Eighteen of these hold each robot together, so we need 360,000 a year. One pin joins three plastic beams side by side: one on the near side of a joint plane, two on the far side.

The joint plane is the datum. The beams are 9.8 mm thick and stand at 10.0 mm pitch. Their holes are 6.0 mm, with a recess 7.2 mm across and 0.8 mm deep at each face, then a 0.3 mm lead-in. The pin may not stand out beyond 10 mm on the near side or 20 mm on the far side, since another beam can lie there.

A pupil of ten pushes it in and pulls it out by hand, many times, without tools; aim for 10 to 15 N. Once in, it should stop the outer beams from turning freely.

A pin that snaps in and comes out again, over and over, has to spring, so I choose acetal. At this volume it is injection moulded.

The body is a 5.9 mm tube with a 4.0 mm bore. A collar, 7.0 mm across and 1.6 mm thick, sits half in each recess and fixes the depth. The ends reach 9.8 and 19.8 mm, just inside the limits.

A slit, 2.2 mm wide and 8.5 mm deep, makes two legs at each end. Their barbs measure 6.6 mm across and open in the outer beam's far recess. They have 35° ramps both ways, since a square barb would lock for good; I estimate 12 N in and out, to be tested. Pads behind the barbs stand at 6.24 mm and press on the 6.0 mm bore, which gives the friction. The middle beam has no pads in it and is simply trapped.

The model, in CadQuery:

```python
"""Long friction pin."""

import cadquery as cq

PITCH = 10
HOLE = 6
PIN_D, PIVOT_D = 5.9, 5.8
PIN_BORE, COLLAR_D, COLLAR = 4, 7, 1.6
BARB, PRELOAD = 0.3, 0.12  # how far a leg's barb and its friction pad stand beyond the hole's wall
BARB_RAMP, BARB_LAND, PIN_SHORT = 0.53, 0.04, 0.2  # ramps of 35 degrees: a pin goes in and comes out with about 12 N
SLIT_W, SLIT_L = 2.2, 8.5


def beads(rise, depth, start, crest, land, end, arc=180):
    """Two beads of the hole's own size, moved apart along X: bent in by the rise, a leg passes the hole."""
    bead = (
        cq.Workplane("XZ")
        .polyline([(0, start), (HOLE / 2 - depth, start), (HOLE / 2, crest), (HOLE / 2, crest + land), (HOLE / 2 - depth, end), (0, end)])
        .close()
        .revolve(arc, (0, 0, 0), (0, 1, 0))
        .rotate((0, 0, 0), (0, 0, 1), -arc / 2)
        .translate((rise, 0, 0))
    )
    return [bead.rotate((0, 0, 0), (0, 0, 1), turn) for turn in (0, 180)]


def pin_end(d, beams, friction=False, barb=BARB):
    """A slit tube along +Z that passes so many beams. Its barbs have a ramp each way, so that a hand pulls it out again."""
    tip = beams * PITCH - PIN_SHORT
    crest = tip - BARB_RAMP - BARB_LAND
    grips = beads(barb, barb + 0.07, crest - BARB_RAMP, crest, BARB_LAND, tip)
    grips += beads(PRELOAD, 0.27, crest - 2, crest - 1.3, 1.2, crest + 0.2) if friction else []
    end = cq.Workplane("XY").circle(d / 2).extrude(tip).faces(">Z").edges().chamfer(0.1)
    for grip in grips:
        end = end.union(grip)
    bore = cq.Workplane("XY").circle(PIN_BORE / 2).extrude(tip)
    slit = (
        cq.Workplane("XZ", origin=(0, 0, tip))
        .slot2D(2 * SLIT_L, SLIT_W, 90)
        .extrude(HOLE, both=True)
    )
    return end.cut(bore).cut(slit)


beams = 2
friction = True

d = PIN_D if friction else PIVOT_D
pin = (
    cq.Workplane("XY")
    .circle(COLLAR_D / 2)
    .circle(PIN_BORE / 2)
    .extrude(COLLAR / 2, both=True)
    .union(pin_end(d, beams, friction))
    .union(pin_end(d, 1, friction).rotate((0, 0, 0), (1, 0, 0), 180))
)

result = pin
```
